The lower long sides of a laboratory instrument each need a cover that hides the steel chassis and lets in some cooling air, though most air enters from below; one design should serve both sides, 1,200 a year. With the flat steel side as datum, mid-length as x = 0 and the chassis underside as z = 0, the cover has the space to x = ±233 mm and up to a rail at z = 38 mm, whose outer face bows from 21 mm off the steel at the ends to 31 mm in the middle and must be continued. The steel has 50 x 18 mm air openings at x = 0 and ±167.5, z = 22, and M3 threads at x = ±209, z = 20.5; the rail's 30 mm wide, 2.5 mm thick tabs hang down against the steel at x = ±120 to z = 23, with screw heads standing 5.6 mm off the steel.

A bowed shell that meets the rail's face all along suits a moulding, here PC-ABS with a 2.5 mm wall. It is symmetrical about mid-length, so a half turn of the instrument puts the same part on the other side.

Seven grooves, 358 mm long and 1.6 mm wide, run along the face. They are only 1.2 mm deep, so the wall stays whole behind them. In front of the three air openings each groove is cut through for 27 mm: 21 slots x 27 x 1.6 = 907 mm² for air, too narrow for a finger. Four holes 5 mm square, near the end screws, add 4 x 25 = 100 mm²; plain steel lies behind them.

Two notches in the upper wall, 32 mm wide, let the rail's tabs pass; the shell then hides the tabs and their screws. A hollow boss at each end reaches back to the steel, so a countersunk M3 x 30 screw clamps against a solid stop and does not bend the face.

CAD program (FreeCAD, mm):

```python
"""Side panel, drawn where it sits on the instrument.

The brief's datum, the flat steel side, lies at y = -214 and faces -y; the chassis underside lies at z = 13.
"""

import math

import FreeCAD as App
import Part
from FreeCAD import Vector

HALF_L, HALF_W = 233, 235  # to the outside of the end walls; to the corners
PAN_Z = 13
SEAM_Z = 51
TOP_Z = 160
CHASSIS_W = 214
WALL = 2.5
GAP = 0.2
BOSS = 7


def pair(a, b):
    return [(-a, b), (a, b)]


BOW = 10
RAIL_SCREWS = pair(120, 42)
PANEL_SCREWS, PANEL_HEAD_Y = pair(209, 33.5), 236.5
LOUVRES, LOUVRE_PITCH, LOUVRE_W, LOUVRE_Z = 7, 4.4, 1.6, 32


def rectangle(x, y, z, length, height):
    """A wire in x and z, centred on a point."""
    a, b = length / 2, height / 2
    corners = [(-a, -b), (a, -b), (a, b), (-a, b), (-a, -b)]
    return Part.makePolygon([Vector(x + u, y, z + v) for u, v in corners])


def pad(size, depth, at, taper=0):
    """Blocks that stand on the back of the panel, toward -y, and narrow away from it."""
    length, height = size
    blocks = []
    for x, z in at:
        if taper:
            inset = 2 * depth * math.tan(math.radians(taper))
            base = rectangle(x, -CHASSIS_W, z, length, height)
            tip = rectangle(x, -CHASSIS_W - depth, z, length - inset, height - inset)
            blocks.append(Part.makeLoft([base, tip], True, True))
        else:
            corner = Vector(x - length / 2, -CHASSIS_W - depth, z - height / 2)
            blocks.append(Part.makeBox(length, depth, height, corner))
    return blocks


def posts(y, points, d, depth, taper):
    """Round shapes on a plane at y, toward -y, or +y if depth is negative; they narrow away from it, or widen if taper is negative."""
    tip = d / 2 - abs(depth) * math.tan(math.radians(taper))
    direction = Vector(0, -1 if depth > 0 else 1, 0)
    return [Part.makeCone(d / 2, tip, abs(depth), Vector(x, y, z), direction) for x, z in points]


def round_room(room, wall):
    """Rounds the room in a moulding with half its wall, but for the mouth, which lies at the back."""
    edges = [e for e in room.Edges if e.BoundBox.YMin < -CHASSIS_W - 1]
    return room.makeFillet(wall / 2, edges)


def trim_to_bow(body, ends, bow):
    """Trims a panel to a bow in plan, which stands 'ends' from the middle of the instrument at its corners."""
    half = HALF_W + 1
    curve = Part.BezierCurve()
    curve.setPoles([Vector(-half, -ends, -1), Vector(0, -ends - 2 * bow, -1), Vector(half, -ends, -1)])
    sides = Part.makePolygon([
        Vector(half, -ends, -1),
        Vector(half, 0, -1),
        Vector(-half, 0, -1),
        Vector(-half, -ends, -1),
    ])
    plan = Part.Face(Part.Wire([curve.toShape()] + sides.Edges))
    return body.common(plan.extrude(Vector(0, 0, 2 * TOP_Z)))


def side_body(low, high, inset=0):
    """The bowed outside of a side rail or panel; with an inset, the room in it."""
    size = (2 * (HALF_L - inset), high - low - 2 * inset)
    body = pad(size, 40, [(0, (low + high) / 2)], taper=0.6)[0]
    body = trim_to_bow(body, HALF_W - inset, BOW)
    if inset:
        body = round_room(body, inset)
    return body


def tab_notches():
    return pad((32, 8), WALL + GAP, [(x, SEAM_Z) for x, _ in RAIL_SCREWS], taper=3)


lines = [LOUVRE_Z + (k - LOUVRES // 2) * LOUVRE_PITCH for k in range(LOUVRES)]
groove_room = side_body(PAN_Z, SEAM_Z, 1.2)
grooves = [bar.cut(groove_room) for bar in pad((358, LOUVRE_W), 40, [(0, z) for z in lines])]

panel = side_body(PAN_Z, SEAM_Z - GAP)
panel = panel.cut(side_body(PAN_Z, SEAM_Z - GAP, WALL))
panel = panel.cut(grooves)
panel = panel.cut(pad((27, LOUVRE_W), 40, [(x, z) for x in (-165.5, 0, 165.5) for z in lines]))
panel = panel.cut(pad((5, 5), 40, pair(215.5, 26) + pair(215.5, 41)))
panel = panel.cut(tab_notches())
panel = panel.fuse(posts(-CHASSIS_W, PANEL_SCREWS, BOSS, HALF_W - CHASSIS_W, -0.6))
panel = panel.cut(posts(-CHASSIS_W, PANEL_SCREWS, 3.8, 25, 0.5))
panel = panel.cut(posts(-PANEL_HEAD_Y - 1, PANEL_SCREWS, 8.7, -3, 45))

result = panel.removeSplitter()
Part.show(result)
```
